- Datum: the front face of a small motor; heights are measured from it along the shaft.
- The part takes the motor's torque to the first wheel of a gear train: 1.8 mN·m at stall, 27,200 rpm free.
- Shaft: plain, 1.0 mm, ending at 2.1 mm. The motor's boss is 0.5 mm high.
- A deck surrounds the shaft up to 1.0 mm, with a 3.02 mm hole.
- Mating wheel: 32 teeth, module 0.2, 25° pressure angle, profile shift -0.3, axis 4.2 mm away, face from 1.25 to 1.75 mm.
- Another wheel, 7.26 mm across, turns on that same axis from 2.85 mm up.
- Runs in grease; reverses constantly.
- 30,000 a year.

Centres of 4.2 mm at module 0.2 make 42 teeth in all, so this pinion has 10. At 25° so few teeth would be undercut; a profile shift of +0.3 prevents that and matches the wheel's -0.3. Each tooth is thinned by 0.015 mm for backlash.

The load is small, 1.8 mN·m / 1.0 mm = 1.8 N. The grip on a plain shaft is what sets the length: 1.3 mm, from 0.8 mm up to the shaft's end, although the wheel is only 0.5 mm wide. The bore is reamed to 0.985 mm for a press fit, with a lead-in at the lower end. That leaves 0.32 mm of metal under the tooth roots.

The piece is 2.5 mm across, and its lower end dips into the deck's hole. It is moulded in 42CrMo4, teeth and bore together, like the other gears of the train. Hobbing would serve too, as no larger wheel stands in the cutter's way.

The part in OpenSCAD (millimetres):

```openscad
// Motor pinion. Pressed on the motor's shaft; z = 0 is its lower end, 0.8 mm above the motor's front face

$fn = 96;

MODULE = 0.2;
TEETH = 10;
PRESSURE_ANGLE = 25;
SHIFT = 0.3;  // pinions shifted out
ADDENDUM = 0.95;
THINNING = 0.015;  // of each tooth: about 0.3 degrees of play at the output
PINION_FACE = 1.3;
PINION_BORE = 0.985;
COUNTER_SINK_ANGLE = 60;
FLANK_STEPS = 12;
ROOT_STEPS = 12;
eps = 0.01;

function polar(radius, degrees) = radius * [cos(degrees), sin(degrees)];

// Outline of a spur gear with round roots; its first tooth points along +x.
module involute_teeth(mod, teeth, shift, thinning) {
    alpha = PRESSURE_ANGLE;
    pitch = 360 / teeth;
    radius = mod * teeth / 2;
    base = radius * cos(alpha);
    tip = radius + mod * (ADDENDUM + shift);
    root = radius - mod * (1.25 - shift);
    thick = mod * (PI / 2 + 2 * shift * tan(alpha)) - thinning;
    foot = root + 0.3 * mod;

    function roll(r) = acos(min(base / r, 1));
    function half_tooth(r) =
        (thick / (2 * radius) + tan(alpha) - tan(roll(r))) * 180 / PI - alpha + roll(r);

    radii = [for (k = [0 : FLANK_STEPS]) foot + (tip - foot) * k / FLANK_STEPS];

    // round root: an arc through both feet and the lowest point of the gap
    gap = pitch / 2 - half_tooth(foot);
    root_centre = (foot * foot - root * root) / (2 * (foot * cos(gap) - root));
    root_radius = root_centre - root;
    root_sweep = atan2(foot * sin(gap), root_centre - foot * cos(gap));

    tooth = [
        for (r = radii) polar(r, -half_tooth(r)),
        polar(tip, 0),
        for (k = [FLANK_STEPS : -1 : 0]) polar(radii[k], half_tooth(radii[k])),
        for (k = [1 : ROOT_STEPS - 1])
            let (a = root_sweep * (2 * k / ROOT_STEPS - 1))
            polar(root_centre, pitch / 2) - polar(root_radius, pitch / 2 - a)
    ];

    polygon([
        for (k = [0 : teeth - 1], p = tooth)
            let (c = cos(k * pitch), s = sin(k * pitch))
            [c * p.x - s * p.y, s * p.x + c * p.y]
    ]);
}

module counter_sink_hole(radius, sink_radius, depth, angle) {
    slope = tan(angle / 2);
    translate([0, 0, -eps]) {
        cylinder(h = depth + 2 * eps, r = radius);
        cylinder(h = sink_radius / slope + eps, r1 = sink_radius + eps * slope, r2 = 0);
    }
}

difference() {
    linear_extrude(height = PINION_FACE)
        involute_teeth(MODULE, TEETH, SHIFT, THINNING);
    counter_sink_hole(PINION_BORE / 2, PINION_BORE / 2 + 0.06, PINION_FACE, COUNTER_SINK_ANGLE);
}
```
